A robot's ankle motor module has to stand 16 mm above its foot plate. Design what goes between.
- Below: a flat plate. Above: the module, 50 mm across the foot and 47 mm along it. Its underside is flat for 9.5 mm at the toe end and 11 mm at the other, with side edges rounded by 3 mm; between them it is round. Stay within that outline.
- Four M3 screws rise from the plate into the module, 20 mm either side of the centre across the foot and 17.5 mm either side along it. They should pull plate and module together through this part.
- Ankle roll torque of 16 N m at peak, in both directions, and half of a 330 N landing.
- It swings at the end of the leg, so every gram counts.
- Dry rooms; 400 a year.

Four loose tubes round the screws would carry the load, but would have to be lined up by hand at each assembly. I join them into one open frame, 47 × 42 mm outside and 16 mm high, milled from 6061-T6.

The roll torque presses on one side and lifts the other: 16 N m over 40 mm is 400 N. The landing brings 165 N, half of it to each side, so the pressed side sees about 480 N. Its two screws, tightened to 1 N m, add about 1.7 kN each. The module's rounded edges leave only 1.5 mm of the 3 mm side wall in contact, but with the corners its flat ends bear on about 100 mm² a side, which makes about 39 MPa. 6061-T6 yields at 240 MPa or more. Strength is no issue, so the middle is cut out completely.

The opening has 10 mm corner radii. They leave metal round the 3.2 mm screw holes, at least 1.8 mm on every side, and let a stout cutter go the full depth. Everything is cut from one side; the other is only faced to height.

The model, in FreeCAD:

```python
"""Foot riser."""

import FreeCAD as App
import Part
from FreeCAD import Vector

ANKLE_Z = 50
CLEAR = {1.6: 1.8, 2: 2.2, 2.5: 2.7, 3: 3.2}  # close clearance holes
LEG_SIDE, LEG_LENGTH = 50, 47
LEG_ACROSS, LEG_ROW = 20, 6
LEG_HALF = LEG_SIDE / 2
LEG_ALONG = LEG_LENGTH / 2 - LEG_ROW  # the side holes, from the middle of the case
END_PLATE = 5
SOLE_T = 4
FOOT_TOP = SOLE_T + END_PLATE


def grid(xs, ys):
    return [(x, y) for x in xs for y in ys]


def both(v):
    return (-v, v)


def rounded_block(length, width, height, radius):
    """A block centred on z, standing on XY, with its upright edges rounded."""
    block = Part.makeBox(length, width, height, Vector(-length / 2, -width / 2, 0))
    upright = [e for e in block.Edges if e.BoundBox.ZLength > height / 2]
    return block.makeFillet(radius, upright)


h = ANKLE_Z - LEG_HALF - FOOT_TOP
riser = rounded_block(2 * LEG_ACROSS + 7, 2 * LEG_ALONG + 7, h, 3.5)
riser = riser.cut(rounded_block(2 * LEG_ACROSS + 1, 2 * LEG_ALONG + 1, h, 10))
for x, y in grid(both(LEG_ACROSS), both(LEG_ALONG)):
    riser = riser.cut(Part.makeCylinder(CLEAR[3] / 2, h + 2, Vector(x, y, -1)))

result = riser
Part.show(result)
```
